The carrying handle of a pool robot pivots on two pins, one a side, that also slide fore and aft in slots. This slider sits behind the slot and holds the pin captive.

Distances are outward from the robot's middle, in mm:
- Rail: inner face on an arc of radius 181 along the slot; slot 14.6 wide; rail edges 10.4 from the slot's centre line
- Rubber grip sleeve: 10.6 bore, 12.5 long, just outside the rail's inner face
- Pivot pin: seats at 195.5, with a socket 10.9 across and 2 deep; a 4.2 thread-forming screw enters 13
- Behind: a fixed rib ends at 176.7
- Below: screw bosses 14 from the slot's centre line

It must not turn when the screw is driven. The lift is 85 N, acting at 209. It works wet, in chlorinated water. Make 40,000 a year.

Acetal slides well when wet and takes a thread-forming screw, so plate and barrel are one injection moulding.

The plate is 3 mm thick and curved to radius 180.7, which leaves 0.3 mm to the rail and lets it follow the arc without jamming. It is 28 mm long and 26 mm wide, to bridge the slot and bear on both rails while passing the bosses below.

Two lips reach 3.5 mm outward past the rail's edges. They stop the slider turning under the screwdriver.

The barrel is 11 mm thick, which stretches the sleeve slightly so that it stays put. Lifting bends it at its root: 85 N x 28 mm = 2.4 N m, or about 18 MPa with the screw hole taken off. Acetal yields at over three times that. But acetal is sensitive to notches: a sharp corner between barrel and plate, which is some 0.1 mm round in a real mould, would raise the peak to about 3.5 x 18 = 63 MPa, which is about yield. So the corner is rounded to 0.5 mm: the peak is then about 2.2 x 18 = 40 MPa, still below yield, and the sleeve's soft end gives way to the rounding.

CAD program (build123d, mm):

```python
"""Retainer. Carries the pin along the rail, to whose arc it is curved; two lips keep it from turning."""

import math
from build123d import *

GAP = 0.3  # between neighbouring mouldings
DRAFT = 1
PILOT = {2.9: 2.3, 3.5: 2.8, 4.2: 3.3}
SLOT_W = 14.6
RAIL_X = 181
BARREL_D = 11
PIN_FLOOR = 195.5
RETAINER_X = RAIL_X - GAP
RETAINER_HALF = 14


def tan(angle):
    return math.tan(math.radians(angle))


def oblong(hx, hy, r, x=0, y=0):
    return [(x + hx, y - hy, r), (x + hx, y + hy, r), (x - hx, y + hy, r), (x - hx, y - hy, r)]


def outline(corners, inset=0):
    """A closed wire through corners (x, y, radius), moved in by inset."""
    points = [Vector(x, y) for x, y, _ in corners]
    hand = math.copysign(1, sum(a.cross(b).Z for a, b in zip(points, points[1:] + points[:1])))
    turns = []
    for k, p in enumerate(points):
        u, v = (p - points[k - 1]).normalized(), (points[(k + 1) % len(points)] - p).normalized()
        inward = Vector(-u.Y - v.Y, u.X + v.X).normalized() * hand
        half = math.radians(u.get_angle(v)) / 2
        convex = math.copysign(1, u.cross(v).Z * hand)
        p, r = p + inward * (inset / math.cos(half)), max(corners[k][2] - convex * inset, 0.3) if corners[k][2] else 0
        turns.append((p - u * r * math.tan(half), p + inward * convex * r * (1 / math.cos(half) - 1), p + v * r * math.tan(half), r))
    edges = []
    for (a, m, b, r), following in zip(turns, turns[1:] + turns[:1]):
        if r:
            edges.append(Edge.make_three_point_arc(a, m, b))
        if (following[0] - b).length > 1e-4:
            edges.append(Edge.make_line(b, following[0]))
    return Wire(edges)


def stack(corners, levels, at=Plane.XY):
    """A solid through one outline at levels (height, inset)."""
    return Solid.make_loft([at.offset(z).location * outline(corners, inset) for z, inset in levels], ruled=True)


def prism(corners, z0, z1, draft=0, inset=0, at=Plane.XY):
    """An outline, true at z0, that narrows toward z1 by the draft."""
    if draft:
        return stack(corners, [(z0, inset), (z1, inset + abs(z1 - z0) * tan(draft))], at)
    return Solid.extrude(Face(at.offset(z0).location * outline(corners, inset)), at.z_dir * (z1 - z0))


def peg(d, spot, z0, z1, draft=0, at=Plane.XY):
    """A round boss or hole, d across at z0, that narrows toward z1 by the draft."""
    base = Plane(origin=at.from_local_coords((*spot, z0)), x_dir=at.x_dir, z_dir=at.z_dir * (z1 - z0))
    if draft:
        return Solid.make_cone(d / 2, d / 2 - abs(z1 - z0) * tan(draft), abs(z1 - z0), base)
    return Solid.make_cylinder(d / 2, abs(z1 - z0), base)


def rib(x0, x1, y0, y1, z0, z1, draft=0.5, at=Plane.XY):
    """A rib with its root at z0."""
    return prism([(x0, y0, 0), (x1, y0, 0), (x1, y1, 0), (x0, y1, 0)], z0, z1, draft, at=at)


def pilot(d, spot, mouth, end, at=Plane.XY):
    """The hole for a thread-forming screw, true where the thread grips, with draft for its core pin."""
    return peg(PILOT[d] + 0.1, spot, mouth, end, 0.52, at)


FRONT = Plane.XZ  # sketches (x, z), extruded toward -y
ENDS = (-1, 1)


def section_of(profile):
    """A half section (radius, z) for revolving about z."""
    with BuildSketch(Plane.XZ) as sketch:
        add(Face(outline([(*p, 0)[:3] for p in profile])))
    return sketch.sketch


def retainer_drum(r):
    return peg(2 * r, (0, 0), -40, 40, at=FRONT)


r, lip, root = BARREL_D / 2, SLOT_W / 2 + 3.4, RETAINER_X - 1
with BuildPart() as part:
    add(prism(oblong(RETAINER_HALF, lip + 2.3, 5), RETAINER_X + 1, RETAINER_X - 5, DRAFT) & (retainer_drum(RETAINER_X) - retainer_drum(RETAINER_X - 3)))
    add([rib(-5, 5, way * lip, way * (lip + 2.2), root, RETAINER_X + 3.5, DRAFT) for way in ENDS])
    revolve(section_of([(0, root), (r, root), (r - 0.15, PIN_FLOOR - 0.5), (r - 0.6, PIN_FLOOR), (0, PIN_FLOOR)]), axis=Axis.Z)
    corner = [edge for edge in part.edges() if (edge.center() - Vector(0, 0, RETAINER_X)).length < r + 0.1]
    fillet(corner, 0.5)  # between barrel and plate, where lifting bends the barrel most
    add(pilot(4.2, (0, 0), PIN_FLOOR, RETAINER_X - 0.5), mode=Mode.SUBTRACT)

result = part.part
```
